- Takes the heat of three Peltier modules in a thermal cycler: 3 × 150 W of supply power plus the heat they pump.
- Datum: centre of the face that rests on the bridge; y toward the back, z up; mm.
- Bridge: opening 130×141; M4 screws from below at (±72, ±60).
- Modules: 34×70, square corners, at x -36, 0, 36; the foils under them lie at z 9.
- Clamp screws from below, two per module at y ±18: shoulder 7 mm, 20 long, ending at z 14. Each pulls 1.2 kN through disc springs 14 across, 5.2 high when squeezed, and locates a sample block within 0.06.
- Deck: stands at z 10; M3 screws at (±69.5, 0), (±18, ±62).
- Air: blown up from below, leaves along y. The duct is 130 wide inside; its floor lies at z -45, with nuts up to z -43 and, through them, the ends of the fan's M4 screws up to z -41, at (±52.5, ±52.5).
- 4,000 a year.

Fins that run straight to the outlet have one section all along, so the sink is an extrusion in 6063-T6, cut to 140 mm and then milled.

Eighteen fins reach 39.5 mm down, which keeps them 3.5 mm above the nuts in the duct and 1.5 mm above the ends of the fan's screws. Fins of 40.5 mm would clear those screws by only 0.5 mm, which the tolerances of extrusion, fan and screws can use up. They taper from 2 mm at the root, where most heat passes, to 1.4 mm. With the clamp bores taken off, their sides give about 0.18 m².

The fin pitch is 7.2 mm because five pitches make the modules' 36 mm. Every clamp screw then lies midway between two fins, and its 16 mm bore cuts only those two. The bores stop at z -0.8, which leaves 9.8 mm of metal between springs and module to carry 1.2 kN a screw. Above that, 7.1 mm bores locate the shoulders.

The module seats are milled 1 mm deep, 34.3 x 70.3 mm. Their corners are relieved, since a round cutter would leave metal under the modules' square ones.

The model, in CadQuery:

```python
"""Heat sink. Extruded along y; origin under the middle of its base."""

import cadquery as cq

CHASSIS_TOP = 124
BRIDGE_T = 2
BLOCK_TOP, PITCH = 152, 9
ZONES = (-4 * PITCH, 0, 4 * PITCH)
BLOCK = (34, 70, 12)
FOIL, MODULE = 0.2, 4.6
BLOCK_BASE = BLOCK_TOP - BLOCK[2]
SEAT = BLOCK_BASE - MODULE - 2 * FOIL
SINK, SINK_BASE, SEAT_SIZE, SEAT_RELIEF = (156, 140, 10), CHASSIS_TOP + BRIDGE_T, (34.3, 70.3), 6
SINK_TOP = SINK_BASE + SINK[2]
FINS, FIN_PITCH, FIN_H, FIN_ROOT, FIN_TIP = 18, 7.2, 39.5, 2, 1.4  # the fins end 1.5 above the fan's screws
SINK_SCREWS = [(x, y) for y in (-60, 60) for x in (-72, 72)]
CLAMP_PLACES = [(0, -2 * PITCH), (0, 2 * PITCH)]
SHOULDER = (7, 20)
CLAMP_BORE = 7.1
DISC_ROOM = 16
CLAMP_SCREWS = [(x, y) for _, y in CLAMP_PLACES for x in ZONES]
DISC, DISC_CONE, DISC_SQUEEZE, DISC_PAIRS = (14, 7.2, 0.8), 0.3, 0.165, 3  # nested in pairs, the pairs in series: 0.5 of preload travel
PAIR = 2 * DISC[2] + DISC_CONE - DISC_SQUEEZE
DISC_SEAT = BLOCK_BASE - SHOULDER[1] + DISC_PAIRS * PAIR
DECK_SCREWS = [(-69.5, 0), (69.5, 0), (-18, 62), (18, 62), (-18, -62), (18, -62)]
DECK_THREAD = 6.5
THREAD_PITCH = {3: 0.5, 4: 0.7, 5: 0.8}


def posts(d, start, end, places):
    """Round posts of diameter d from height start to height end."""
    return cq.Workplane("XY", origin=(0, 0, start)).pushPoints(places).circle(d / 2).extrude(end - start)


def tapped(d, start, end, places):
    """Blind threads, with the drilled holes running on two pitches."""
    run_on = (2 if end > start else -2) * THREAD_PITCH[d]
    return posts(d, start, end, places).union(posts(d - THREAD_PITCH[d], start, end + run_on, places))


def heat_sink_blank():
    blank = cq.Workplane("XY").box(*SINK, centered=(True, True, False))
    blank = blank.union(
        cq.Workplane("XY", origin=(0, 0, -2)).box((FINS - 1) * FIN_PITCH, SINK[1], 2, centered=(True, True, False))
    )
    fin = (
        cq.Workplane("XZ")
        .polyline([(-FIN_ROOT / 2, 0), (-FIN_TIP / 2, -FIN_H), (FIN_TIP / 2, -FIN_H), (FIN_ROOT / 2, 0)])
        .close()
        .extrude(SINK[1] / 2, both=True)
    )
    for i in range(FINS):
        blank = blank.union(fin.translate(((i - (FINS - 1) / 2) * FIN_PITCH, 0, 0)))
    return blank


sink = heat_sink_blank()

# a seat for each module, its corners relieved
for x in ZONES:
    top = cq.Workplane("XY", origin=(x, 0, SINK[2]))
    seat = top.rect(*SEAT_SIZE).extrude(SEAT - SINK_TOP)
    relief = (
        top.rect(*SEAT_SIZE, forConstruction=True)
        .vertices()
        .circle(SEAT_RELIEF / 2)
        .extrude(SEAT - SINK_TOP)
    )
    sink = sink.cut(seat).cut(relief)

sink = sink.cut(posts(4, SINK[2], 0, SINK_SCREWS))
sink = sink.cut(tapped(3, SINK[2], SINK[2] - DECK_THREAD, DECK_SCREWS))
for d, end in ((DISC_ROOM, DISC_SEAT - SINK_BASE), (CLAMP_BORE, SINK[2])):
    sink = sink.cut(posts(d, -FIN_H, end, CLAMP_SCREWS))

result = sink
```
